- A cap that covers the propeller's nut on an underwater thruster and lets the water close smoothly behind the hub.
- Datum: the hub's rear face, distances measured aft.
- Hub: 19 mm across.
- On that face sit a washer, 12 mm across, and an ISO 7040 lock nut, together 9.6 mm high, 9.8 mm at most.
- The shaft's M6 thread runs on through the nut and ends at 17 mm. It is the only thing to hold on to.
- It comes off at the water's edge with the 5 mm hexagon key from the user's kit, and must not catch weed.
- Turns at up to 3,000 rpm, in salt water; no load but drag.
- 300 a year.

Nothing loads this part, so shape and easy removal decide. The outside leaves the hub at 19 mm, runs tangent to it and closes in one arc to a tip rounded at 4.5 mm, about 27 mm behind the hub. There are no flats or cross holes for weed to catch.

Inside, a room 13 mm across and 10.5 mm deep clears washer and nut, with 0.7 mm to spare over the highest nut. A room of 9.5 mm would be up to 0.3 mm too shallow: the spinner could land on the nut and stand off the hub. The M6 thread beyond the room is 8 mm long and takes the shaft's end over 6.5 mm, more than one diameter. The key's socket is in the tip, 5.1 mm across flats and 6 mm deep, broached in a 5.2 mm drilled hole. The tap drill just breaks into that hole, which does no harm, as the room is not sealed.

I turn it from 6061-T6 bar, point first, then hold it in shaped soft jaws to hollow and tap it. It is tumbled and left bare, so it must be rinsed after salt water.

The model, in build123d:

```python
"""Spinner."""

from build123d import *

PITCH = {3: 0.5, 4: 0.7, 5: 0.8, 6: 1}
HUB_D = 19
SPINNER_L, SPINNER_TIP_R = 33, 4.5
SPINNER_ROOM_D, SPINNER_ROOM, SPINNER_TAP = 13, 10.5, 8  # washer and nut stand up to 9.8 high in the room
SPINNER_KEY, SPINNER_KEY_DEPTH = 5.1, 6  # socket in the tip for a 5 mm hexagon key (ISO 2936)
SPINNER_PILOT, SPINNER_PILOT_DEPTH = 5.2, 8  # the broach's hole
NUT_M = 6
UP = (Align.CENTER, Align.CENTER, Align.MIN)
DOWN = (Align.CENTER, Align.CENTER, Align.MAX)


def drill_tapped(plane, m, depth):
    """Cuts a tapped hole below the plane's origin: the thread, then the tap drill's run-out, which here just breaks into the broach's hole."""
    with Locations(plane):
        Cylinder(m / 2, depth, align=DOWN, mode=Mode.SUBTRACT)
        Cylinder((m - PITCH[m]) / 2, depth + 1.6 * PITCH[m], align=DOWN, mode=Mode.SUBTRACT)


def facing(x, y, z, way):
    """A plane that looks along the x axis, forward (1) or aft (-1)."""
    return Plane((x, y, z), x_dir=(0, 1, 0), z_dir=(way, 0, 0))


def spinner_profile():
    """Half the spinner's section; it points toward -x."""
    with BuildSketch() as profile:
        with BuildLine():
            TangentArc((0, HUB_D / 2), (-SPINNER_L, 0), tangent=(-1, 0))
            Line((0, 0), (0, HUB_D / 2))
            mirror(about=Plane.XZ)
        make_face()
        fillet(profile.vertices().sort_by(Axis.X)[0], SPINNER_TIP_R)
        split(bisect_by=Plane.ZX)
    return profile.sketch


def spinner_tip():
    return spinner_profile().bounding_box().min.X


with BuildPart() as spinner:
    revolve(spinner_profile(), axis=Axis.X)
    with Locations(facing(0, 0, 0, -1)):
        Cylinder(SPINNER_ROOM_D / 2, SPINNER_ROOM, align=UP, mode=Mode.SUBTRACT)
    drill_tapped(facing(-SPINNER_ROOM, 0, 0, 1), NUT_M, SPINNER_TAP)
    with Locations(facing(spinner_tip(), 0, 0, 1)):
        Cylinder(SPINNER_PILOT / 2, 2 * SPINNER_PILOT_DEPTH, mode=Mode.SUBTRACT)
    with BuildSketch(facing(spinner_tip(), 0, 0, 1)):
        RegularPolygon(SPINNER_KEY / 2, 6, major_radius=False)
    extrude(amount=SPINNER_KEY_DEPTH, mode=Mode.SUBTRACT)

result = spinner.part
```
